This box keeps the pool robot's motors and board dry, 4 m down; each is leak-tested at 0.05 MPa. 30,000 a year.

Coordinates in mm: x from the middle, y rearward from the front axle, z up from the pool floor.

- **Cover:** flat, at z 143, on a 3 mm O-ring; its rim reaches 14 mm down into the box, 0.3 mm clear of the walls. 4.2 mm screws at x 0 and ±50, y −14 and 139; x ±95, y −9 and 134; x ±101, y 75.
- **Drives:** at x ±104, y 27.2, z 104.6 a carrier with a 50 mm spigot and a 50 × 2.5 O-ring enters. Two 4.2 mm screws lie 34 mm from its axis, at 45°, up-front and down-rear. Its 45 mm motor reaches x ±8.
- **Pump motor:** 63 mm across, at y 90, down to z 55.
- **Servo:** hangs from the cover at x 65 to 85, y 53 to 107, down to z 95.
- **Board:** 160 × 82 mm, centred on y 81, underside z 41; holes at ±74, ±35.
- **Feet:** x ±72, y 50 and 112, on z 17; 4.2 mm screws from below.
- **Room:** x ±120, y to 155. In front the tub rises through (y, z) 27, 17; 22, 51; 6, 76; −9, 86.

The box must stay tight and true, so it is moulded in PBT with 30% glass, which creeps little and hardly takes up water.

Walls are 3.8 mm. On the rear wall, 110 mm between floor and flange, the test pressure gives about 0.5 × 0.05 × 110²/3.8² = 21 MPa. The front slopes back at 45° to clear the tub, and the drive motors lie above the slope.

A flange 14 mm wide carries the twelve screws outside the O-ring, so no screw hole needs a seal. The groove is 2.25 mm deep and squeezes the cord by 25%. It is 4.2 mm wide, which leaves room for the rubber to spread.

Each drive port is bored 50.4 mm, with a wider step for its O-ring and tapered lead-ins so the ring isn't cut. Slides form both ports.

The board stands on four bosses on the floor, under the motors. Four feet carry the box down to the tub.

The part in CadQuery (millimetres):

```python
"""Motor housing."""

import math
import cadquery as cq

Z = cq.Vector(0, 0, 1)
SIDES = (1, -1)  # left, right
WALL = 3
DRAFT = 0.6
SMALL = 2.9
LARGE = 4.2
WHEEL_R, PULLEY_R = 70, 37  # over the track's ribs
MODULE = 2
RING_TEETH, PINION_TEETH, BRUSH_TEETH = 56, 12, 14
PINION_OFF = MODULE * (RING_TEETH - PINION_TEETH) / 2
BRUSH_OFF = MODULE * (RING_TEETH - BRUSH_TEETH) / 2
BRUSH_R = PULLEY_R
GEAR_LINE = math.degrees(math.asin((WHEEL_R - BRUSH_R) / BRUSH_OFF))  # brush, wheel and pinion lie on one line
DRIVE_Y = PINION_OFF * math.cos(math.radians(GEAR_LINE))
DRIVE_Z = WHEEL_R + PINION_OFF * math.sin(math.radians(GEAR_LINE))
FLOOR_Z = 14
BOX_X, BOX_FRONT, BOX_REAR, BOX_FLOOR, BOX_TOP, BOX_WALL = 92, -5, 130, 29, 143, 3.8
FLANGE = 14
CORD = 3
SQUEEZE = 0.25
GROOVE = CORD * (1 - SQUEEZE)
BOX_SCREWS = [*[(x, y) for x in (-50, 0, 50) for y in (BOX_FRONT - 9, BOX_REAR + 9)],
              *[(s * x, y) for s in SIDES for x, y in ((BOX_X + 3, BOX_FRONT - 4), (BOX_X + 9, 75), (BOX_X + 3, BOX_REAR + 4))]]
BOX_FEET = [(x, y) for x in (-72, 72) for y in (50, 112)]
BOARD_Y = 81
BOARD_Z = 41
BOARD_HOLES = [(x, y) for x in (-74, 74) for y in (-35, 35)]
PORT_X = 104
PORT_D = 50
PORT_STEP = 4.4
PORT_SCREW_R = 34


def tan(degrees):
    return math.tan(math.radians(degrees))


def polar(r, degrees):
    return r * math.cos(math.radians(degrees)), r * math.sin(math.radians(degrees))


def level(z):
    """A workplane at a height: sketches in x, y."""
    return cq.Workplane("XY", origin=(0, 0, z))


def side(x):
    """A workplane across the width: sketches in y, z, its normal +x."""
    return cq.Workplane("YZ", origin=(x, 0, 0))


def inset(points, by):
    """The corners of an anticlockwise outline, moved inward."""
    p, out = [cq.Vector(*q) for q in points], []
    for i, q in enumerate(p):
        a = Z.cross((q - p[i - 1]).normalized())
        b = Z.cross((p[(i + 1) % len(p)] - q).normalized())
        q = q + (a + b) * (by / (1 + a.dot(b)))
        out.append((q.x, q.y))
    return out


def cones(start, points, r1, r2, length):
    """Cones from points on a workplane, along its normal or against it."""
    cone = cq.Solid.makeCone(r1, r2, abs(length), cq.Vector(0, 0, 0), cq.Vector(0, 0, math.copysign(1, length)))
    return start.pushPoints(points).eachpoint(lambda loc: cone.moved(loc), True)


def pegs(start, points, d, length, draft=DRAFT):
    """Round pins or holes from points on a workplane; they narrow by the draft."""
    return cones(start, points, d / 2, d / 2 - abs(length) * tan(draft), length)


def pilots(start, points, screw, depth):
    return pegs(start, points, round(0.82 * screw, 1), depth)


def mouth(start, points, d, way, wide=0.6, deep=0.6):
    """The lead-in chamfer of a bore that runs along the workplane's normal (way 1) or against it (-1)."""
    return cones(start, points, d / 2 + wide, d / 2 - wide / 2, way * 1.5 * deep)


def box_plan(by, r):
    return cq.Sketch().rect(2 * (BOX_X + by), BOX_REAR - BOX_FRONT + 2 * by).vertices().fillet(r)


def box_level(z):
    return cq.Workplane("XY", origin=(0, (BOX_FRONT + BOX_REAR) / 2, z))


def drafted(by, r, length):
    """The box's plan drawn down from its top; it narrows by the draft."""
    d = length * tan(DRAFT)
    far = box_plan(by - d, r - d).moved(cq.Location((0, 0, -length)))
    return box_level(BOX_TOP).placeSketch(box_plan(by, r), far).loft(ruled=True)


def box_body(depth):
    """The motor housing below its flange, depth inside its outer face; its front slopes back over the tub."""
    profile = [(31, BOX_FLOOR), (200, BOX_FLOOR), (200, 200), (-30, 200), (-30, 118), (26, 62)]
    return drafted(-depth, 11 - depth, BOX_TOP - BOX_FLOOR + 1).intersect(
        side(-120).polyline(inset(profile, depth)).close().extrude(240)
    )


def port_screws():
    return [(DRIVE_Y + y, DRIVE_Z + z) for y, z in (polar(PORT_SCREW_R, a) for a in (135, 315))]


def make_housing():
    under = BOX_TOP - 4.3
    drive = [(DRIVE_Y, DRIVE_Z)]
    board = [(x, BOARD_Y + y) for x, y in BOARD_HOLES]

    housing = box_body(0).union(drafted(FLANGE, 18, BOX_TOP - under))
    housing = housing.union(
        box_level(under)
        .placeSketch(box_plan(FLANGE - 0.1, 17.9), box_plan(-1, 10).moved(cq.Location((0, 0, -0.3))))
        .loft(ruled=True)
    )
    housing = housing.union(pegs(level(under + 1), BOX_SCREWS, 9, -13))
    housing = housing.union(pegs(level(BOX_FLOOR + 1), BOX_FEET, 9.4, -(BOX_FLOOR + 1 - FLOOR_Z - WALL)))
    for s in SIDES:
        housing = housing.union(pegs(side(s * PORT_X), drive, PORT_D + 9.4, -s * 19, -DRAFT))
        housing = housing.union(pegs(side(s * PORT_X), port_screws(), 9, -s * 18, -DRAFT))

    housing = housing.cut(box_body(BOX_WALL))
    # The bore for a drive's seal carrier, and the step for its O-ring, each with a lead-in.
    for s in SIDES:
        housing = (
            housing.cut(pegs(side(s * PORT_X), drive, PORT_D + 0.4, -s * 22))
            .cut(pegs(side(s * PORT_X), drive, PORT_D + 4, -s * PORT_STEP))
            .cut(mouth(side(s * PORT_X), drive, PORT_D + 4, -s, 0.55, 1.5))
            .cut(mouth(side(s * (PORT_X - PORT_STEP)), drive, PORT_D + 0.3, -s, 0.3, 0.3))
            .cut(pilots(side(s * PORT_X), port_screws(), LARGE, -s * 11))
        )

    groove = (
        box_level(BOX_TOP).placeSketch(box_plan(2.6, 13.6)).extrude(-GROOVE)
        .cut(box_level(BOX_TOP).placeSketch(box_plan(-1.6, 9.4)).extrude(-CORD))
    )
    housing = housing.cut(groove)

    boss_length = BOARD_Z - BOX_FLOOR - BOX_WALL
    housing = housing.union(pegs(level(BOARD_Z), board, 2 * SMALL + 0.6, -(boss_length + 0.5), -DRAFT))
    return (
        housing.cut(pilots(level(BOARD_Z), board, SMALL, -boss_length))
        .cut(pilots(level(BOX_TOP), BOX_SCREWS, LARGE, -14))
        .cut(pilots(level(FLOOR_Z + WALL), BOX_FEET, LARGE, 11.5))
    )


result = make_housing()
```
